Behind the driver of a toy racer stands a piece that should look like a rollover hoop and keep a solar panel, 65 mm wide and 14 g, from rocking sideways. Heights count from the deck's top and widths from the centre line: the deck has two openings of 7.9 x 2.4 mm, lying across the car 12 mm to each side, and a 2.5 mm fin on the centre line comes down from above, solid from 39 mm up and slotted below that to pass over this piece. The panel's seat, 26 mm wide, slopes down toward the front at 43°, and its underside is 61.2 mm high at a plane 1.25 mm ahead of the middle of the openings. 20,000 are needed a year.

To steady the panel sideways, the hoop has to touch its seat on both sides of the fin. A neck 20 mm wide rises to 61.2 mm, where its front edge meets the sloping seat. The fin's slot leaves 8.8 mm of neck on each side.

It is laser-cut from 2.5 mm plywood, so its front face falls on the given plane with no bevel to cut. The slot is 2.4 mm wide and pinches the fin. It starts at 38.5 mm, 0.5 mm below the fin's solid part, so that the fin can seat fully.

Below the neck the outline widens through rounded shoulders to 50 mm at the deck, which gives the look of a hoop and a broad foot. Two 8 mm tabs, chamfered at their ends, press into the deck.

CAD program (CadQuery, mm):

```python
"""Roll hoop."""

from math import cos, radians, sin, tan
import cadquery as cq

PLY = 2.5  # basswood three-ply, as gauged for each batch (2.3 to 2.7): the width of the slots follows it, their length and the holes don't
GRIP = 0.1  # a slot is this much under its tab, both ways
SLOT = PLY - GRIP
LEAD_IN = 0.4  # chamfer on the end of every tab
PLAY = 0.5  # between pieces that only cross or pass each other
TAB = 8
CORNER_R = 1
HOOP_X = 28
HOOP_FRONT = HOOP_X + PLY / 2
HOOP_NECK_Y = 10  # the neck rises to the panel seat and bears it on both sides of the fin
HOOP_EDGE = [(25, 0), (15.5, 42, 9), (HOOP_NECK_Y, 44.5, 1.5)]
HOOP_TAB_Y = 12
HOOP_HALVING = 39  # where the slots of hoop and fin meet
PANEL_SLOPE = 43
PANEL_AT = (55, 42)  # low edge of its back
PAD = (26, 9, 1)


def piece(corners):
    """A piece of ply through (x, y) or (x, y, radius) corners."""
    body = cq.Workplane("XY").polyline([corner[:2] for corner in corners]).close().extrude(PLY)
    for x, y, radius in (corner for corner in corners if len(corner) == 3):
        body = body.edges(cq.selectors.NearestToPointSelector((x, y, PLY / 2))).fillet(radius)
    return body


def both_sides(half):
    """The whole outline of a cross piece from one half."""
    return half + [(-x, y, *r) for x, y, *r in half[::-1] if x]


def tab(length, height=PLY):
    """A tab that hangs from the x axis."""
    half = [(length / 2, LEAD_IN), (length / 2, LEAD_IN - height), (length / 2 - LEAD_IN, -height)]
    return piece(both_sides(half))


def under_panel(up, below):
    """x and height of a place up the panel's slope and below its back."""
    a = radians(PANEL_SLOPE)
    return PANEL_AT[0] - up * cos(a) - below * sin(a), PANEL_AT[1] + up * sin(a) - below * cos(a)


x, h = under_panel(0, PAD[2] + PLY)
top = h + (x - HOOP_FRONT) * tan(radians(PANEL_SLOPE))
slot = (
    cq.Workplane("XY")
    .box(SLOT, top, PLY, centered=(True, False, False))
    .translate((0, HOOP_HALVING - PLAY, 0))
)
hoop = (
    piece(both_sides([*HOOP_EDGE, (HOOP_NECK_Y, top, CORNER_R)]))
    .union(tab(TAB).translate((-HOOP_TAB_Y, 0, 0)))
    .union(tab(TAB).translate((HOOP_TAB_Y, 0, 0)))
    .cut(slot)
)

result = hoop
```
